- Hangs one end of an LED bar light under a roof rail, above a work area watched by a camera. Each light has one at either end; 80 a year.
- Rail: 40 mm wide profile, flat underside, with a lengthwise groove in its middle that takes M5 nuts anywhere.
- Light: 40 wide, 24 high, 540 long, 520 g, parallel to the rail and centred under it. Each end face has two M4 threads, 20 mm apart, 12 mm above the light's underside.
- The light's underside must be adjustable from 40 to 55 mm below the rail.
- No part of the bracket may hang below the light at its lowest setting.
- Slight vibration from a press nearby.

Each bracket carries 260 g, about 2.6 N, so adjustment shapes it rather than strength. It is an angle of 2 mm aluminium sheet, 40 mm wide like the rail and the light, laser cut and folded once.

The leg lies against the light's end and reaches 55 mm down, level with the underside at the lowest setting. Two upright slots, 4.5 mm wide with 16 mm between their end centres, let the M4 screws stand 28 to 44 mm below the rail. That covers the 15 mm asked for, with 1 mm to spare.

The foot turns inward over the light, so only the leg and its screw heads stand past the light's end. One M5 screw is enough in the foot, because the bracket at the other end stops the light from turning. At the highest setting there are still 14 mm between light and foot, room for the screw's head.

CAD program (CadQuery, mm):

```python
"""Light bracket."""

import cadquery as cq


def both(size, middle=0):
    return (middle - size, middle + size)


CLEAR = {3: 3.4, 4: 4.5, 5: 5.5, 6: 6.6, 8: 9, 10: 11, 12: 13.5}
HEIGHT = 1900
CELL = 40  # 40-series profile
POST = 2 * CELL
TOP_LOW = HEIGHT - POST
BAR_LIGHT = (40, 540, 24)
BAR_LIGHT_Z = 1765
BRACKET_T = 2
BRACKET_FOOT = 26


def make_light_bracket():
    """Its foot lies under the rail at z = 0, and its leg against the light's end at y = 0."""
    drop, t = TOP_LOW - BAR_LIGHT_Z, BRACKET_T
    bracket = (
        cq.Workplane("YZ")
        .moveTo(0, -drop)
        .lineTo(t, -drop)
        .lineTo(t, -2 * t)
        .tangentArcPoint((-t, 0), relative=False)
        .lineTo(-BRACKET_FOOT, 0)
        .lineTo(-BRACKET_FOOT, -t)
        .lineTo(-t, -t)
        .tangentArcPoint((0, -2 * t), relative=False)
        .close()
        .extrude(BAR_LIGHT[0] / 2, both=True)
    )
    hole = (
        cq.Workplane("XY")
        .center(0, 10 - BRACKET_FOOT)
        .circle(CLEAR[5] / 2)
        .extrude(-t)
    )
    slots = (  # the light's height is set in these
        cq.Workplane("XZ")
        .pushPoints([(x, BAR_LIGHT[2] / 2 - drop + 7) for x in both(10)])
        .slot2D(16 + CLEAR[4], CLEAR[4], 90)
        .extrude(-t)
    )
    return bracket.cut(hole).cut(slots)


result = make_light_bracket()
```
